A drawer's case is an inverted U of sheet, and this part closes it underneath so that its sides can't spread. With x from the centreline, y from the front and z from the base of the space, the case's sides have inner faces at x = ±220.5 and outer faces at ±222.5, and are 473.7 deep. Their lower edges, at z = 0.6, have notches 14 wide and 2.4 high at y = 19, 171.5 and 324. Slides 51 high, centred at z = 32, are riveted through the sides at y = 39, 344 and 443, z = 26, with 4 mm rivets. Each slide needs 19 to 19.8 mm between whatever lines the side and the tray at x = ±200.1; both faces carry 0.08 mm of paint. The tray runs at z = 8. Each slide hangs 247 N about 10 mm inside its side. Hands may reach the front and rear edges. 3,000 are needed a year.

Between side and tray there is 20.4 mm, and the slide wants 19 to 19.8. A 0.8 mm lining leaves 19.6 bare and about 19.4 painted, near the middle of that range. So the part is 0.8 mm DC01, laser cut, hemmed, flanged, spot welded into the case and powder coated with it.

Three flanges a side stand up to z = 34 against the case, giving long laps that both welding electrodes reach. The slides' rivets pass through the front and rear ones. The holes there are 5 mm, so the case's own holes place the rivets and small welding errors do no harm.

Flat tabs 13.4 mm wide lie in the notches and locate the floor before welding. The front and rear edges are hemmed under by 8 mm, which stiffens them and leaves no raw edge to the hand. The hems reach down to z = 0.6, level with the case's lower edges.

The model, in CadQuery:

```python
"""Floor."""

import cadquery as cq

SLEEVE_T = 2  # the case's sheet; the case is called the sleeve here
SLEEVE_X = 222.5
INSIDE_X = SLEEVE_X - SLEEVE_T
NOTCH_FIRST = 19
NOTCH_PITCH = 152.5
NOTCH_Y = [NOTCH_FIRST + i * NOTCH_PITCH for i in range(3)]  # for the floor's tabs
RIVET_Y, RIVET_Z = (39, 344, 443), 26  # the slides' rivets
FLOOR_T, FLOOR_TOP = 0.8, 3
FLOOR_X, FLOOR_Y, FLOOR_HEM = 218, (3, 473), 8
FLOOR_TAB_W, FLANGE_GAP, FLANGE_TOP = 13.4, 10, 34
FLANGE_SPANS = [(a + FLANGE_GAP, b - FLANGE_GAP) for a, b in zip(NOTCH_Y, [*NOTCH_Y[1:], FLOOR_Y[1]])]
FLANGE_HOLE = 5  # clears the rivet, which the sleeve's hole places


def trough(side, bottom, radius, start, end):
    """Block from start to end in y, up to the flanges' top, with its two long bottom edges rounded."""
    return (
        cq.Workplane("XY", origin=(0, start, bottom))
        .box(2 * side, end - start, FLANGE_TOP - bottom, centered=(True, False, False))
        .edges("|Y and <Z")
        .fillet(radius)
    )


t = FLOOR_T
z = FLOOR_TOP - t / 2
middle, half = sum(FLOOR_Y) / 2, (FLOOR_Y[1] - FLOOR_Y[0]) / 2 - 1.5 * t

# floor and hems
floor = (
    cq.Workplane("YZ", origin=(0, middle, z))
    .moveTo(0, t / 2)
    .lineTo(half, t / 2)
    .threePointArc((half + 1.5 * t, -t), (half, -2.5 * t))
    .lineTo(half - FLOOR_HEM, -2.5 * t)
    .lineTo(half - FLOOR_HEM, -1.5 * t)
    .lineTo(half, -1.5 * t)
    .threePointArc((half + t / 2, -t), (half, -t / 2))
    .lineTo(0, -t / 2)
    .close()
    .extrude(FLOOR_X, both=True)
    .mirror("XZ", (0, middle, 0), union=True)
)

# flanges, lapped inside the sleeve
for start, end in FLANGE_SPANS:
    outside = trough(INSIDE_X, FLOOR_TOP - t, 2 * t, start, end)
    inside = trough(INSIDE_X - t, FLOOR_TOP, t, start, end)
    floor = floor.union(outside.cut(inside))

# tabs stay flat and lie in the sleeve's notches
tabs = (
    cq.Workplane("XY", origin=(0, 0, z))
    .pushPoints([(0, y) for y in NOTCH_Y])
    .box(2 * SLEEVE_X, FLOOR_TAB_W, t)
)
floor = floor.union(tabs)

rivet_holes = (
    cq.Workplane("YZ")
    .pushPoints([(y, RIVET_Z) for y in RIVET_Y])
    .circle(FLANGE_HOLE / 2)
    .extrude(SLEEVE_X, both=True)
)
floor = floor.cut(rivet_holes)

result = floor
```
